- Connects a thin hose to a pressure sensor soldered on a small circuit board.
- Datum: the board's face, at the sensor's centre. The sensor needs a free space 3.8 mm square and 3.1 mm high.
- Hose: 3 mm outside, 1.6 mm bore. It arrives parallel to the board from one side.
- Another moving assembly passes 6.6 mm above the board at this place.
- Air at up to 0.1 bar above or below ambient. It must not leak, and the enclosed volume should be small.
- It is never taken off again.
- 240 needed each year.

The hose has to turn a right angle within 6.6 mm of height, so I put the passage inside the cap. The body is 5 mm square and 5.6 mm high, with a 3.8 mm chamber over the sensor. A short 2 mm hole rises from the chamber to a 1 mm bore, which runs out through a spigot 4 mm above the board. The hose's outside, stretched, then reaches about 5.7 mm.

The spigot is 2.2 mm across and 5 mm long, so the 1.6 mm hose stretches onto it and grips. The walls are 0.6 mm. At 0.1 bar the air lifts the cap with only 0.14 N, so adhesive round the foot both holds and seals it.

Resin printing makes the crossing bores and thin walls in one piece, and 240 a year would not repay a mould.

The part in CadQuery (millimetres):

```python
"""Sensor cap."""

import cadquery as cq

SENSOR_CAP, SENSOR_ROOM, SENSOR_BARB, SENSOR_BARB_Z = (5, 5.6), (3.8, 3.1), (2.2, 1, 5), 4


def make_sensor_cap():
    (wide, high), (room, roof), (barb, bore, long) = SENSOR_CAP, SENSOR_ROOM, SENSOR_BARB
    reach = wide / 2 + long
    side = cq.Workplane("XZ").center(0, SENSOR_BARB_Z)
    return (
        cq.Workplane("XY")
        .box(wide, wide, high, centered=(True, True, False))
        .edges("|Z")
        .fillet(0.5)
        .union(side.circle(barb / 2).extrude(reach))
        .cut(cq.Workplane("XY").rect(room, room).extrude(roof))
        .cut(cq.Workplane("XY").circle(bore).extrude(SENSOR_BARB_Z + bore / 2))
        .cut(side.circle(bore / 2).extrude(reach))
    )


result = make_sensor_cap()
```
